An outrunner motor turns a drone's propeller directly. Its magnets sit in a rotating bell, and the propeller is screwed to that bell. The shaft carries the bell in its bearings and centres the propeller.

Heights are from the motor's foot:
- Two ball bearings of 12 mm bore, at 0.5 to 6.5 and at 25 to 31, with a loose spacer between their inner rings.
- The bell's 12 mm bore runs from 31 to 39.3. Above it is a 16 mm recess up to the bell's face at 41.
- The propeller hub stands on that face. It is 4 mm thick with a 10 mm bore.
- Thrust is up to 147 N, toward the propeller in some motors and toward the foot in others. Speed reaches 4,130 rpm.
- The bearings go in from both ends, and the motor must come apart for new ones.
- Rain reaches the bell.
- 400 a year.

Drive torque goes from the magnets through the bell to the propeller, so this shaft only locates and holds. Stainless 303 is strong enough, resists the rain and turns freely.

The 12 mm journals and the 12.03 mm press seat are turned in one chucking, so the bell runs true with the bearings. Above the seat a 15.8 mm collar sits in the bell's recess and holds the bell when the propeller pulls away from the motor. A 9.96 mm pilot rises 3 mm above the bell's face to centre the hub, and stays below the hub's top.

The lower end stops at 1.5 mm, 1 mm inside the bearing's face. An M8 screw can therefore clamp bearings, spacer and bell together against the collar, and comes out for service. Its thread is 13 mm deep, but the 6.8 mm hole goes on to 32 mm, which takes out about 5 g.

The part in build123d (millimetres):

```python
"""Motor shaft."""

import math
from build123d import *

PITCH = {3: 0.5, 4: 0.7, 5: 0.8, 8: 1.25}
Z = Vector(0, 0, 1)
ON_BASE = (Align.CENTER, Align.CENTER, Align.MIN)
MOTOR_H = 41
STATOR_TO = 31
BEARING_BORE = 12
COLLAR_D, COLLAR_Z, SHAFT_SEAT_D, SHAFT_END, SHAFT_HOLLOW = 15.8, 39.3, 12.03, 1.5, 32
PILOT_D = 10
PILOT_H = 3


def hole(at, along, d, depth, **more):
    """A drilled hole: where it starts, which way it runs, its diameter and its full-diameter depth."""
    return {"at": list(at), "along": list(along), "d": d, "depth": depth, **more}


def tapped(at, along, size, thread, depth=None):
    """A coarse thread; without a depth the hole runs through."""
    return hole(at, along, math.ceil(10 * (size - PITCH[size]) - 0.01) / 10, depth or thread, tap=size, tap_depth=thread, blind=bool(depth))


def rod(at, along, d, length, mode=Mode.ADD):
    with Locations(Plane(tuple(at), z_dir=tuple(along))):
        Cylinder(d / 2, length, align=ON_BASE, mode=mode)


def drill(holes):
    for h in holes:
        rod(h["at"], h["along"], h.get("ream", h["d"]), h["depth"], Mode.SUBTRACT)
        if "tap" in h:
            rod(h["at"], h["along"], h["tap"], h["tap_depth"], Mode.SUBTRACT)
        if h.get("blind"):
            with Locations(Plane(Vector(h["at"]) + Vector(h["along"]) * h["depth"], z_dir=tuple(h["along"]))):
                Cone(h["d"] / 2, 0, 0.3 * h["d"], align=ON_BASE, mode=Mode.SUBTRACT)


def outline(points):
    """A face through (x, y) points; a third number is the radius of the arc that leads there, positive to the left."""
    with BuildSketch() as sketch:
        with BuildLine():
            for a, b in zip(points, points[1:] + points[:1]):
                RadiusArc(a[:2], b[:2], -b[2]) if len(b) > 2 else Line(a[:2], b[:2])
        make_face()
    return sketch.sketch


def turned(profile, mode=Mode.ADD):
    """Revolves a half section of (radius, z) points about z."""
    revolve(Plane.XZ * outline(profile), Axis.Z, mode=mode)


SHAFT_TOP = MOTOR_H + PILOT_H
SHAFT_OUT = [(BEARING_BORE / 2 - 0.5, SHAFT_END), (BEARING_BORE / 2, SHAFT_END + 0.5), (BEARING_BORE / 2, STATOR_TO), (SHAFT_SEAT_D / 2, STATOR_TO + 0.05), (SHAFT_SEAT_D / 2, COLLAR_Z), (COLLAR_D / 2, COLLAR_Z), (COLLAR_D / 2, MOTOR_H - 0.2)]
SHAFT_PILOT = [(PILOT_D / 2 - 0.02, MOTOR_H - 0.2), (PILOT_D / 2 - 0.02, SHAFT_TOP - 0.5), (PILOT_D / 2 - 0.52, SHAFT_TOP)]
SHAFT_HOLES = [tapped((0, 0, SHAFT_END), Z, 8, 13, SHAFT_HOLLOW)]  # the screw's head bears on the lower bearing's inner ring

with BuildPart() as part:
    turned([(0, SHAFT_END), *SHAFT_OUT, *SHAFT_PILOT, (0, SHAFT_TOP)])
    drill(SHAFT_HOLES)

result = part.part
```
